- 720,000 a year: the hard inside of a small free-turning roller, nine to a wheel, on an indoor teaching car.
- It turns on a fixed stainless pin, 1.6 mm across, without grease.
- The roller runs between two flat ABS faces, 26.5 mm apart.
- A soft tread covers it. The tread is a barrel 25.6 mm long, 11.8 mm across at its middle and 8.8 mm at its ends, and must not slip or creep along the core.
- The tread must not touch those faces.
- Load: 10 N across the roller, anywhere along it; 3.7 N along the pin.
- The roller's ends may rock by no more than about 0.25 mm, or the tread nears the hub.

The core is a plain bearing and a base for the tread. PP runs dry on steel, costs little and bonds to suitable soft TPEs in the mould. At this volume it is injection moulded.

Outside it is a double cone, 6.8 mm across in the middle and 5.2 mm at the ends. The widest point is where the mould parts, and a tread moulded over it can't slide off either way. About 1.8 mm of depth is left for the soft material at the ends.

It is 26.2 mm long: 0.15 mm of play at each face, and 0.3 mm longer than the tread at each end. The hard ends therefore take the thrust, and the tread stays clear.

The bore is 1.8 mm. A fully tapered bore would rock on its narrowest ring, so the middle 14 mm is parallel and only the ends have draft. The pin stops the tilt at the bore's mouths, 12.8 mm from the middle, where the draft has widened the play on each side from 0.1 mm to 0.1 + 5.8 × tan 0.55° = 0.156 mm. An end moves 0.156 × 13.1 / 12.8 = 0.16 mm.

The model, in CadQuery:

```python
"""Roller core. Its ends stand out of the tread and take the thrust. The long parallel land in its bore keeps it from rocking on the pin."""

import math
import cadquery as cq

DRAFT, FINE_DRAFT = 1, 0.55  # on walls; in bores and sockets
PLAY = 0.2  # on the diameter of each running fit
LEAD_IN = 0.3
CORE_D, CORE_END_D, CORE_L, CORE_LAND = 6.8, 5.2, 26.2, 14
ROLLER_PIN_D = 1.6


def lean(height, degrees=DRAFT):
    return height * math.tan(math.radians(degrees))


def turned(points):
    """Revolves a section of (radius, z) about the z axis."""
    return cq.Workplane("XZ").polyline(points).close().revolve(360, (0, 0, 0), (0, 1, 0))


def core_section():
    return [(0, -CORE_L / 2), (CORE_END_D / 2, -CORE_L / 2), (CORE_D / 2, 0), (CORE_END_D / 2, CORE_L / 2), (0, CORE_L / 2)]


r, end = (ROLLER_PIN_D + PLAY) / 2, CORE_L / 2
mouth = r + lean(end - LEAD_IN - CORE_LAND / 2, FINE_DRAFT)
half = [(r, CORE_LAND / 2), (mouth, end - LEAD_IN), (mouth + LEAD_IN, end), (0, end)]
bore = turned([(x, -z) for x, z in half[::-1]] + half)

result = turned(core_section()).cut(bore)
```
